- Closes a servo motor's rear; carries brake, bearing, resolver and cables. 5,000 a year; coolant splash.
- Datum: front joint face z = 0, shaft axis; z rearwards, y up.
- Stator housing: 66 H6 bore, 63 × 1.5 O-ring, M4 threads at (±33.2, ±18.4).
- Brake: diameter 58, rear face z = 32, four M3 threads on a 52.4 circle at 50, 130, 235, 305°; 5.7 N m.
- Bearing: 32 outside, floating; its washers end at z = 43; 400 N.
- Resolver: diameter 37, front face z = 46; M3 cleat screws on a 44.6 circle at 30, 150, 210, 330°.
- Lead guide and socket: pass rearwards from z = 32, 19 wide, y 21.7 to 29.3.
- Cables: 7.5 and 6, leaving forwards at (±10.5, 46.5); clamp screw M3 at (0, 44), seat z = 36.
- Earth lug: M4 at (15.5, 29.5).
- Cover: z = 50; M3 at (±32, 0), (0, 53), (0, −32).
- Room: ±46 sideways, 65 up, 46 down.
- Motor's mounting screws: M6 on a 90 circle at 45, 135, 225°, driven from behind, past this part.

Three seats, a cable block and a dozen bosses in one piece, 5,000 times a year, call for die casting in A380. The dies part at z = 24, the front of the cable block. Outside walls have 1° of draft and the rear rooms 2°. The leads' window has 3°, because two cores shut on each other along its walls.

Brake, bearing and resolver must share one axis. The 65.96 spigot, the 58.06 brake register and the 32 H7 bearing seat are therefore turned in one chucking, from the front. The 37 resolver seat opens to the rear, behind a web with a 26 hole. It is turned in a second chucking, located on the spigot and the joint face, and must lie true to them within 0.03. A 4 mm bulkhead behind the brake takes its four screws.

The rear walls are about 2.5 mm thick at the cover joint, and the block's front wall 3 mm. Cored holes thin the corners of the lobes and the cleats' bosses. Ribs tie those bosses to the outer wall. A post at z = 36 stops the cable clamp. The housing is painted, but the earth lug's face is milled 0.3 deep to bare metal.

CAD program (build123d, mm):

```python
"""Rear housing."""

import math
from functools import cache
from build123d import *

THREAD = {3: (5.5, 3, 2.5, 0.5, 3.4), 4: (7, 4, 3, 0.7, 4.5)}
TAP_RUN = 1.5  # drilled depth under a blind thread
LEAD_IN = 0.5  # chamfer of seats and spigots
DRAFT, CORE_DRAFT = 1, 2  # die castings, outside and inside
FLANGE = 82
FLANGE_THICK = 9
TIE_CIRCLE, TIE_ANGLE = 76, 29
SPIGOT_PLAY, SPIGOT_LENGTH, SPIGOT_BORE = 0.04, 5.5, 61
JOINT_GROOVE_D, JOINT_GROOVE_WIDTH, JOINT_GROOVE_FROM = 63.6, 2, 1.8
BODY, LOBE, WAIST, BODY_ROUND = 74, 44, 70, 1
HOUSING_AT, HOUSING_LENGTH = FLANGE_THICK, 106
HOUSING_BORE = 66
SPIGOT_R = (HOUSING_BORE - SPIGOT_PLAY) / 2
REAR_AT, REAR_LENGTH = HOUSING_AT + HOUSING_LENGTH, 50
BLOCK_FRONT, BLOCK_WIDTH, BLOCK_TOP = 24, 47, 58.5
SWELL = BLOCK_FRONT * math.tan(math.radians(DRAFT))  # what draft adds up to the parting line
STEP, LUG, NECK, CAST_ROUND = 43, 24, 57, 1.5
GLAND_SPAN, GLAND_HEIGHT, GLAND_BOSS_D, GLAND_BOSS, GLAND_HOLE = 21, 46.5, 17, 0.7, 9.5
DIMPLE_D, DIMPLE_HEIGHT, DIMPLE = 5.5, 54.5, 0.4
WALL, BLOCK_WALL = 2.5, 3
BRAKE_SEAT, BULKHEAD = 32, 4
BRAKE_REGISTER, BRAKE_PLAY = 2, 0.06  # the bore that centres the brake
WEB_HOLE, RESOLVER_BOSS_D, RESOLVER_SEAT = 26, 43, 4
BLOCK_FLOOR, WINDOW_WIDTH, WINDOW_FLOOR = 35, 22.2, 20.4  # the lead guide and its socket pass straight through this window
WINDOW_DRAFT = 3  # the two cores shut on each other along its walls
COLUMN_D, COVER_SCREW_R, COVER_SCREW_TOP = 7.4, 32, 53
CLEAT_CIRCLE, CLEAT_ANGLES, CLEAT_BOSS_D, RIB = 44.6, (30, 150, 210, 330), 9, 4
GLAND_SCREW_HEIGHT = 44
GLAND_POST_D = 6
GLAND_COLLAR = 9
EARTH_SPOT, EARTH_THREAD, EARTH_FACE_D, SPOT_FACE = (15.5, 29.5), 8.5, 8, 0.3  # the earth lug lies on milled, bare metal
EARTH_SEAT = BRAKE_SEAT + BULKHEAD - SPOT_FACE
CORED_FRONT_D, CORED_FRONT = 5.2, 21  # cored holes thin the corners of the lobes from the front
CORED_D, CORED_REAR, CORED_BOSS, CORED_SPOT = 4.4, 12, 5.5, (15, 31)  # and from behind, and the cleats' bosses
LUG_POCKET_D, LUG_POCKET, LUG_POCKET_SPOT = 4, 6.5, (31.7, 6.7)  # and the side lobes
SMALL_THREAD = 7.5  # blind M3 threads
REAR_BEARING = (12, 32, 10, 18.4)
BRAKE_D = 58
BRAKE_CIRCLE = 52.4
BRAKE_MOUNT_ANGLES = (50, 130, 235, 305)
RESOLVER_D = 37
GLAND_PLATE_AT = REAR_AT + BLOCK_FRONT + BLOCK_WALL + GLAND_COLLAR
LUG_REACH = 6
LOW, HIGH = (Align.CENTER, Align.CENTER, Align.MIN), (Align.CENTER, Align.CENTER, Align.MAX)


def polar(r, angle):
    return (r * math.cos(math.radians(angle)), r * math.sin(math.radians(angle)))


def taper(length, angle):
    return length * math.tan(math.radians(angle))


REAR_TIES = [polar(TIE_CIRCLE / 2, side + way * TIE_ANGLE) for side in (0, 180) for way in (-1, 1)]  # in the side lobes' steps
CORED_REAR_HOLES = [(x * CORED_SPOT[0], y * CORED_SPOT[1]) for x, y in ((-1, -1), (1, -1), (-1, 1))]  # the earth screw has the fourth corner
COVER_HOLES = [(COVER_SCREW_R, 0), (0, COVER_SCREW_TOP), (-COVER_SCREW_R, 0), (0, -COVER_SCREW_R)]
CLEAT_HOLES = [polar(CLEAT_CIRCLE / 2, a) for a in CLEAT_ANGLES]
GLANDS = [(GLAND_SPAN / 2, GLAND_HEIGHT), (-GLAND_SPAN / 2, GLAND_HEIGHT)]  # power, feedback
GLAND_SCREW = (0, GLAND_SCREW_HEIGHT)
BRAKE_MOUNTS = [polar(BRAKE_CIRCLE / 2, a) for a in BRAKE_MOUNT_ANGLES]


def half_section(points):
    """The half section of a round piece, from corners (radius, z) or (radius, z, rounding)."""
    with BuildSketch(Plane.XZ) as section:
        with BuildLine():
            Polyline(*[p[:2] for p in points], close=True)
        make_face()
        for r, z, *rounding in points:
            if rounding:
                fillet(section.vertices().sort_by_distance((r, z, 0))[0], rounding[0])
    return section.sketch


def drafted(outline, z, height, angle):
    """A prism from the level z, up or down, that narrows by the angle as it goes (a negative one widens it)."""
    with BuildPart() as prism:
        extrude(Pos(0, 0, z) * outline, height, dir=(0, 0, 1))
        walls = [f for f in prism.faces() if abs(f.normal_at().Z) < 0.5]
        draft(walls, Plane((0, 0, z), z_dir=(0, 0, math.copysign(1, height))), angle)
    return prism.part


@cache
def tapped_hole(d, depth):
    """A blind thread running down from z = 0, with the drill's run and point under it."""
    core = (d - THREAD[d][3]) / 2
    with BuildPart() as hole:
        revolve(half_section([(0, 0), (d / 2, 0), (d / 2, -depth), (core, -depth), (core, -depth - TAP_RUN), (0, -depth - TAP_RUN - taper(core, 20))]), Axis.Z)
    return hole.part


def cored_hole(d, depth, angle=DRAFT):
    """A cast blind hole running down from z = 0."""
    with BuildPart() as hole:
        revolve(half_section([(0, 0), (d / 2, 0), (d / 2 - taper(depth, angle), -depth, 0.8), (0, -depth)]), Axis.Z)
    return hole.part


def down_from(z, spots):
    return [Pos(x, y, z) for x, y in spots]


def up_from(z, spots):
    return [Pos(x, y, z) * Rot(180, 0, 0) for x, y in spots]


def spigot_corners(z, way):
    """From the joint face at z to the spigot's end: pilot, O-ring groove and lead-in."""
    r, g = SPIGOT_R, JOINT_GROOVE_D / 2
    a, b = JOINT_GROOVE_FROM, JOINT_GROOVE_FROM + JOINT_GROOVE_WIDTH
    return [(x, z + way * h) for x, h in [(r, 0), (r, a), (g, a), (g, b), (r, b), (r, SPIGOT_LENGTH - LEAD_IN), (r - LEAD_IN, SPIGOT_LENGTH)]]


@cache
def body_outline(grow=0):
    """Four lobes on a waist; the notches between them clear the mounting screws."""
    with BuildSketch() as outline:
        Rectangle(WAIST + 2 * grow, WAIST + 2 * grow, rotation=45)
        Rectangle(BODY + 2 * grow, BODY + 2 * grow, mode=Mode.INTERSECT)
        Rectangle(BODY + 2 * grow, LOBE + 2 * grow)
        Rectangle(LOBE + 2 * grow, BODY + 2 * grow)
        fillet(outline.vertices(), BODY_ROUND)
    return outline.sketch


@cache
def end_outline(grow=0, rounding=CAST_ROUND):
    """Cable block, side lugs and bottom lobe: the outline of the cover and of the rear housing's end."""
    with BuildSketch() as outline:
        Circle(BLOCK_TOP - SWELL + grow)
        Rectangle(BLOCK_WIDTH - 2 * SWELL + 2 * grow, 2 * BLOCK_TOP, align=(Align.CENTER, Align.MIN), mode=Mode.INTERSECT)
        with BuildSketch(mode=Mode.ADD):
            Rectangle(WAIST + 2 * grow, WAIST + 2 * grow, rotation=45)
            Rectangle(NECK + 2 * grow, BODY + 2 * grow, mode=Mode.INTERSECT)
        Rectangle(BODY + 2 * grow, LUG + 2 * grow)
        Rectangle(LOBE + 2 * grow, BODY + 2 * grow)
        fillet(outline.vertices(), rounding)
    return outline.sketch


@cache
def end_room():
    """The room behind the bulkhead and under the cover, less the columns of the cover's screws."""
    with BuildSketch() as room:
        add(end_outline(-WALL))
        for x, y in COVER_HOLES:
            with Locations(Pos(x, y) * Rot(0, 0, math.degrees(math.atan2(y, x))) * Pos(COLUMN_D / 2, 0)):
                SlotCenterToCenter(COLUMN_D, COLUMN_D, mode=Mode.SUBTRACT)
        roots = [v for v in room.vertices() if any(math.dist((v.X, v.Y), spot) < 0.7 * COLUMN_D and abs(abs(v.X if spot[1] else v.Y) - COLUMN_D / 2) < 1e-3 and math.hypot(v.X, v.Y) > math.hypot(*spot) + 1 for spot in COVER_HOLES)]
        fillet(roots, BODY_ROUND)
    return room.sketch


REAR_FLOOR = BRAKE_SEAT + BULKHEAD
BLOCK_ROOM_FLOOR = BLOCK_FRONT + BLOCK_WALL
BRAKE_ROOM_DRAFT = 1.2
BRAKE_ROOM_END = BRAKE_SEAT - BRAKE_REGISTER - 1
BRAKE_ROOM_R = SPIGOT_BORE / 2 - taper(BRAKE_ROOM_END + SPIGOT_LENGTH, BRAKE_ROOM_DRAFT)
REAR_BORE_CORNERS = [  # the brake's register and seat, the bearing seat and the hole in the web behind it
    (BRAKE_ROOM_R, BRAKE_ROOM_END), ((BRAKE_D + BRAKE_PLAY) / 2, BRAKE_SEAT - BRAKE_REGISTER), ((BRAKE_D + BRAKE_PLAY) / 2, BRAKE_SEAT),
    (REAR_BEARING[1] / 2 + LEAD_IN, BRAKE_SEAT), (REAR_BEARING[1] / 2, BRAKE_SEAT + LEAD_IN), (REAR_BEARING[1] / 2, STEP), (WEB_HOLE / 2, STEP), (WEB_HOLE / 2, REAR_LENGTH - RESOLVER_SEAT),
]


@cache
def rear_rooms():
    """What the rear core takes out: the resolver's room, the cable block's room and the leads' window."""
    with BuildSketch() as block:
        with Locations((0, BLOCK_FLOOR)):
            Rectangle(BODY, BLOCK_TOP, align=(Align.CENTER, Align.MIN))
        add(end_room(), mode=Mode.INTERSECT)
        fillet(block.vertices().filter_by_position(Axis.Y, BLOCK_FLOOR - 1, BLOCK_FLOOR + 1), CAST_ROUND)
    with BuildSketch() as window:
        with Locations((0, WINDOW_FLOOR)):
            RectangleRounded(WINDOW_WIDTH, GLAND_SCREW_HEIGHT - WINDOW_FLOOR, CAST_ROUND, align=(Align.CENTER, Align.MIN))
    with BuildSketch() as island:  # the resolver's boss with those of the cleats; ribs tie them to the wall
        Circle(RESOLVER_BOSS_D / 2)
        with Locations(*CLEAT_HOLES):
            Circle(CLEAT_BOSS_D / 2)
        with Locations(*[Rot(0, 0, a) * Pos((CLEAT_CIRCLE + CLEAT_BOSS_D) / 2, 0) for a in CLEAT_ANGLES]):
            Rectangle(CLEAT_BOSS_D + WALL, RIB)
    with BuildSketch() as post:  # for the gland plate
        with Locations((0, (GLAND_SCREW_HEIGHT + COVER_SCREW_TOP) / 2)):
            SlotCenterToCenter(COVER_SCREW_TOP - GLAND_SCREW_HEIGHT, GLAND_POST_D, rotation=90)
    with BuildPart() as rooms:
        add(drafted(end_room(), REAR_LENGTH, REAR_FLOOR - REAR_LENGTH, CORE_DRAFT))
        add(drafted(island.sketch, REAR_LENGTH, REAR_FLOOR - REAR_LENGTH, -CORE_DRAFT), mode=Mode.SUBTRACT)
        add(drafted(block.sketch, REAR_LENGTH, BLOCK_ROOM_FLOOR - REAR_LENGTH, CORE_DRAFT))
        add(drafted(window.sketch, REAR_LENGTH, BLOCK_ROOM_FLOOR - REAR_LENGTH, WINDOW_DRAFT))
        with Locations(*down_from(REAR_FLOOR, CORED_REAR_HOLES)):
            add(cored_hole(CORED_D, CORED_REAR))
        with Locations(*down_from(REAR_FLOOR, [(x * LUG_POCKET_SPOT[0], y * LUG_POCKET_SPOT[1]) for x in (-1, 1) for y in (-1, 1)])):
            add(cored_hole(LUG_POCKET_D, LUG_POCKET))
        add(drafted(post.sketch, GLAND_PLATE_AT - REAR_AT, -GLAND_COLLAR, -CORE_DRAFT), mode=Mode.SUBTRACT)
    return rooms.part


@cache
def rear_body():
    """The rear housing between its joint faces, before it is bored and drilled; the dies part at the block's front."""
    with BuildSketch() as side_lobes:
        add(body_outline(SWELL))
        Rectangle(FLANGE, LOBE + 2 * WALL, mode=Mode.INTERSECT)
    with BuildPart() as body:
        add(drafted(body_outline(SWELL), BLOCK_FRONT, -BLOCK_FRONT, DRAFT))
        add(drafted(side_lobes.sketch, BLOCK_FRONT, STEP - BLOCK_FRONT, DRAFT))
        add(drafted(end_outline(SWELL), BLOCK_FRONT, REAR_LENGTH - BLOCK_FRONT, DRAFT))
        with Locations(*down_from(BLOCK_FRONT, GLANDS)):
            Cone(GLAND_BOSS_D / 2 - GLAND_BOSS / 2, GLAND_BOSS_D / 2, GLAND_BOSS, align=HIGH)
        with Locations((0, DIMPLE_HEIGHT, BLOCK_FRONT)):
            Cone(DIMPLE_D / 2, DIMPLE_D / 2 - DIMPLE / 2, DIMPLE, align=LOW, mode=Mode.SUBTRACT)
        add(rear_rooms(), mode=Mode.SUBTRACT)
        with Locations(*up_from(0, REAR_TIES + [(y, x) for x, y in REAR_TIES])):
            add(cored_hole(CORED_FRONT_D, CORED_FRONT), mode=Mode.SUBTRACT)
        with Locations(*up_from(BRAKE_SEAT - 1, CLEAT_HOLES)):
            add(cored_hole(CORED_D, CORED_BOSS + 1), mode=Mode.SUBTRACT)
    return body.part


with BuildPart() as housing:
    add(rear_body())
    revolve(half_section([(0, 0), *spigot_corners(0, -1), (0, -SPIGOT_LENGTH)]), Axis.Z)
    # from the brake's room through to the resolver's seat
    revolve(half_section([
        (0, -SPIGOT_LENGTH), (SPIGOT_BORE / 2, -SPIGOT_LENGTH), *REAR_BORE_CORNERS,
        (RESOLVER_D / 2, REAR_LENGTH - RESOLVER_SEAT), (RESOLVER_D / 2, REAR_LENGTH - LEAD_IN), (RESOLVER_D / 2 + LEAD_IN, REAR_LENGTH), (0, REAR_LENGTH),
    ]), Axis.Z, mode=Mode.SUBTRACT)
    with Locations(*down_from(STEP, REAR_TIES)):
        Cylinder(THREAD[4][4] / 2, STEP, align=HIGH, mode=Mode.SUBTRACT)
    with Locations(*down_from(REAR_FLOOR, BRAKE_MOUNTS)):
        Cylinder(THREAD[3][4] / 2, BULKHEAD, align=HIGH, mode=Mode.SUBTRACT)
    with Locations(*down_from(BLOCK_ROOM_FLOOR, GLANDS)):
        Cylinder(GLAND_HOLE / 2, BLOCK_WALL + GLAND_BOSS, align=HIGH, mode=Mode.SUBTRACT)
    with Locations(*down_from(REAR_LENGTH, COVER_HOLES + CLEAT_HOLES), *down_from(GLAND_PLATE_AT - REAR_AT, [GLAND_SCREW])):
        add(tapped_hole(3, SMALL_THREAD), mode=Mode.SUBTRACT)
    with BuildSketch(Plane.XY.offset(EARTH_SEAT)):
        with Locations((EARTH_SPOT[0], EARTH_SPOT[1] + LUG_REACH / 2)):
            SlotCenterToCenter(LUG_REACH, EARTH_FACE_D, rotation=90)
    extrude(amount=SPOT_FACE, mode=Mode.SUBTRACT)
    with Locations(*down_from(EARTH_SEAT, [EARTH_SPOT])):
        add(tapped_hole(4, EARTH_THREAD), mode=Mode.SUBTRACT)

result = housing.part
```
